A steel yoke slides to and fro over an aluminium floor, carried by a rod at each end. Nothing stops it from rolling about the rods, and that's what this part is for. The yoke's underside is 2 mm above the floor. It has two 2.98 mm holes through its 12 mm thickness, 28 mm either side of the rod line, with 7.5 mm of flat metal round each between the yoke's slot and its edge. One of your parts goes into each hole from below. Roll must stay within half a degree, but there should be no constant rubbing. Stroke 25.4 mm, 72 a minute, in dry helium without grease. It carries no working load, only steadies a yoke of about 0.16 kg. 1,200 a year.

Bare aluminium under a dry slider wants a plastic, and PEEK runs without grease and sheds little. The piece is small and round, so it's turned from rod.

The head is 1.8 mm thick. In the 2 mm gap that leaves 0.2 mm above the floor, so it normally touches nothing. If the yoke rolls, a pad lands after 0.2 mm at 28 mm from the rod line, which is 0.4°. The head is 6 mm across to stay on the 7.5 mm strip of flat metal.

A stud of 3.04 mm presses into the 2.98 mm hole. The 0.06 mm of interference is generous because the plastic gives, and it needs no glue. Five millimetres of length is enough grip, and a 0.3 mm chamfer starts it straight.

CAD program (build123d, mm):

```python
"""Yoke pad. Rides over the crankcase's floor and keeps the yoke from rolling.

z = 0 is the yoke's underside, and the stud points up. FLOOR is measured from the rod line, halfway up the yoke's thickness.
"""

from build123d import *

TIGHT_PEEK = 0.06
FLOOR = -8
YOKE_T = 12
YOKE_PIN = 3
YOKE_SEAT = 2.98
UP = (Align.CENTER, Align.CENTER, Align.MIN)


def disc(d, z0, z1, mode=Mode.ADD):
    with Locations((0, 0, min(z0, z1))):
        Cylinder(d / 2, abs(z1 - z0), align=UP, mode=mode)


def rims(p, *circles):
    """The round edges at the given diameters and heights."""
    return [e for e in p.edges().filter_by(GeomType.CIRCLE) for d, z in circles
            if abs(2 * e.radius - d) < 0.001 and abs(e.arc_center.Z - z) < 0.001]


with BuildPart() as p:
    disc(2 * YOKE_PIN, FLOOR + YOKE_T / 2 + 0.2, 0)
    disc(YOKE_SEAT + TIGHT_PEEK, 0, 5)
    chamfer(rims(p, (YOKE_SEAT + TIGHT_PEEK, 5)), 0.3)

result = p.part
```
